This conductor carries the fixed contact of a vacuum interrupter and brings its current out through the metal end cap.

All lengths are from the back of the contact.

- Contact: 48 mm diameter, with a central socket 14 mm wide and 3 mm deep.
- End cap: 1.5 mm stainless sheet with a 28 mm hole, inner face at 49.5 mm. The joint must stay vacuum-tight for life.
- Terminal block: flat face at 57 mm, drawn up by a central M8 screw that reaches 17 mm past that face.
- A floating metal shield with a 50 mm opening surrounds the stem at 15 mm.
- Current: 630 A continuous, 20 kA for 4 s.
- The closed contacts push the stem against the block with 2,000 N.
- Vacuum on one side of the cap, dry SF6 on the other; the interrupter is joined in a furnace.
- Quantity: 9,000 a year.

Current, vacuum joint and contact force all meet in one round piece, so it is turned from bar. The copper is oxygen-free: ordinary copper holds oxide that can release gas or turn brittle in the brazing furnace.

The shank is 25 mm. Where the M8 hole runs into it, 441 mm² remains, so 630 A gives 1.4 A/mm². At 20 kA it is 45 A/mm², and 4 s heat it by 45² x 4 x 1.9·10⁻⁵ / 0.00345 = 45 K. The shank stands 12.5 mm clear of the shield's opening.

A 3 mm spigot centres the contact. At the cap a collar of 32 mm lies against the inner face and gives the braze a ring 2 mm wide, besides the fit in the hole.

Outside, the stem keeps the full 28 mm up to the block, less 0.06 mm for braze, which gives a broad contact face. The thread is 19 mm deep for 17 mm of screw. The outer end is silvered after brazing.

CAD program (CadQuery, mm):

```python
"""Fixed stem. From the back of its contact."""

import math
import cadquery as cq

BLOCK_X = 135
BOTTLE_X = 1
BOTTLE_LENGTH = 116
CONTACT_X = 70
CONTACT_T = 8
CONTACT_SPIGOT = (14, 3)
FIXED_STEM_D = (25, 32)
END_CAP_DEPTH, END_CAP_T, END_CAP_HOLE = 12, 1.5, 28
FIXED_COLLAR, FIXED_SHOULDER = (x - CONTACT_X - CONTACT_T for x in (BOTTLE_X + BOTTLE_LENGTH + END_CAP_DEPTH - END_CAP_T, BLOCK_X))
FIXED_THREAD = (8, 19)
COARSE = {4: 0.7, 5: 0.8, 6: 1, 8: 1.25, 10: 1.5, 12: 1.75, 14: 2}
PLAY = 0.06
LEAD_IN = 0.5
DRILL_POINT, TAP_RUN_OUT = math.tan(math.radians(20)) / 2, 2  # a drill's point in diameters, the core hole under a thread in pitches


def core_hole(d):
    return round(d - COARSE[d] + 0.01, 1)


def tap(d, depth, z):
    """A thread down from z with its core hole, which ends in the drill's point."""
    core, floor = core_hole(d) / 2, depth + TAP_RUN_OUT * COARSE[d]
    return (
        cq.Workplane("XZ", origin=(0, 0, z))
        .polyline([(0, 0), (d / 2, 0), (d / 2, -depth), (core, -depth), (core, -floor), (0, -floor - 2 * core * DRILL_POINT)])
        .close()
        .revolve(360, (0, 0, 0), (0, 1, 0))
    )


spigot, deep = CONTACT_SPIGOT
stem = (
    cq.Workplane("XY", origin=(0, 0, -deep))
    .circle((spigot - PLAY) / 2).extrude(deep)
    .faces(">Z").workplane()
    .circle(FIXED_STEM_D[0] / 2).extrude(FIXED_COLLAR - 3)
    .faces(">Z").workplane()
    .circle(FIXED_STEM_D[1] / 2).extrude(3)
    .faces(">Z").workplane()
    .circle((END_CAP_HOLE - PLAY) / 2).extrude(FIXED_SHOULDER - FIXED_COLLAR)
    .faces("<Z or >Z").edges().chamfer(LEAD_IN)
    .cut(tap(*FIXED_THREAD, FIXED_SHOULDER))
)

result = stem
```
